Each charging coupler holds three of these contacts, 60,000 a year in all. They take 1.5 mm pins at under 20 mA, and must stay reliable at that low current over years of plugging.

Depths are from the coupler's face. The pin's tip comes to 16 mm. The body's entry hole ends at 12.5 mm. From there the contact has a 3.4 mm bore to 23.5 mm, then one of 3.7 mm, widening slightly to the rear. A plastic holder stops the contact from behind at 34 mm; leave 0.2 mm of play. The holder's hole, 2.2 mm across there, runs on to 43 mm, and a 0.5 mm² core is crimped on beyond or within it. Potting is later poured round the core and must not reach the contact zone.

A low current needs a clean surface and a steady spring: phosphor bronze, turned from bar, with gold over nickel.

The front is a fork of two tines, 2.6 across, which leaves them 0.4 a side to spread in the bore. Only a short throat, 1.35 wide, grips the 1.5 pin. Behind it a 1.6 window, milled across from 1.5 to 8 behind the mouth, clears the pin and frees the tines to bend over that length. The force, about 3 N a tine, is an estimate to be tested.

From mouth to shoulder it is 21.3 long, which leaves the 0.2 play. A 3.5 land guides it in the rear bore. Its 2.1 groove takes a 2 × 1 O-ring, squeezed about 20%, to keep the potting out. The tail is 2 across and 11 long, with a 1.1 crimp hole 4 deep at its end.

The model, in OpenSCAD:

```openscad
// Signal socket.

$fn = 96;
eps = 0.01;

VOID_DEPTH = 11;
LIP = 1.5;
BODY_LENGTH = 38;
HOLDER_TUBE = 4;

// two tines of 3 N
pin = 1.5;
throat = 1.35;
relief = 1.6;
relief_end = 8;
slit = 0.4;
slit_length = 3;
tines = 2.6;
tip = 2.4;
taper = 0.1;
nose = 11;
land = 3.5;
groove = 2.1;
tail = 2;
tail_length = 11;
barrel = 1.1;
barrel_depth = 4;

THROAT_LENGTH = 1.5;
MOUTH = 0.2;
SOCKET_PLAY = 0.2;
SOCKET_SEAL_AT = 2.5;
SOCKET_SEAL_W = 1.3;

SIGNAL_LENGTH = BODY_LENGTH - VOID_DEPTH - LIP - HOLDER_TUBE - SOCKET_PLAY;

function slope(length, angle) = length * tan(angle);

function socket_seal_at(length) = length - nose - SOCKET_SEAL_AT;

// A drilled hole with its 118 degree point.
module drilled(d, mouth, bottom) {
    way = sign(bottom - mouth);
    rotate_extrude()
        polygon([
            [0, mouth - way * eps],
            [d / 2, mouth - way * eps],
            [d / 2, bottom],
            [0, bottom + way * slope(d / 2, 31)]
        ]);
}

// From the mouth to the tail's end; z = 0 is the shoulder that stands on the holder.
module socket_profile(length) {
    polygon([
        [0, length],
        [tip / 2, length],
        [tines / 2, length - taper],
        [tines / 2, length - nose],
        [land / 2, length - nose - (land - tines) / 2],
        [land / 2, 0],
        [tail / 2, 0],
        [tail / 2, 0.1 - tail_length],
        [tail / 2 - 0.1, -tail_length],
        [0, -tail_length]
    ]);
}

module make_socket(length) {
    mouth = (pin + MOUTH) / 2;
    difference() {
        rotate_extrude() socket_profile(length);

        drilled(throat, length, length - slit_length - 1);
        drilled(barrel, -tail_length, barrel_depth - tail_length);

        translate([0, 0, length - mouth])
            cylinder(h = mouth + eps, r1 = 0, r2 = mouth + eps);

        // An O-ring in this groove keeps the potting from the tines, and water from the cores
        rotate_extrude()
            translate([groove / 2, socket_seal_at(length) - SOCKET_SEAL_W / 2])
                square([land - groove / 2, SOCKET_SEAL_W]);

        translate([-slit / 2, -land / 2, length - slit_length])
            cube([slit, land, slit_length + eps]);
    }
}

difference() {
    make_socket(SIGNAL_LENGTH);

    rotate([90, 0, 0])
        linear_extrude(height = 2 * land, center = true)
            hull()
                for (z = [THROAT_LENGTH + relief / 2, relief_end - relief / 2])
                    translate([0, SIGNAL_LENGTH - z]) circle(d = relief);
}
```
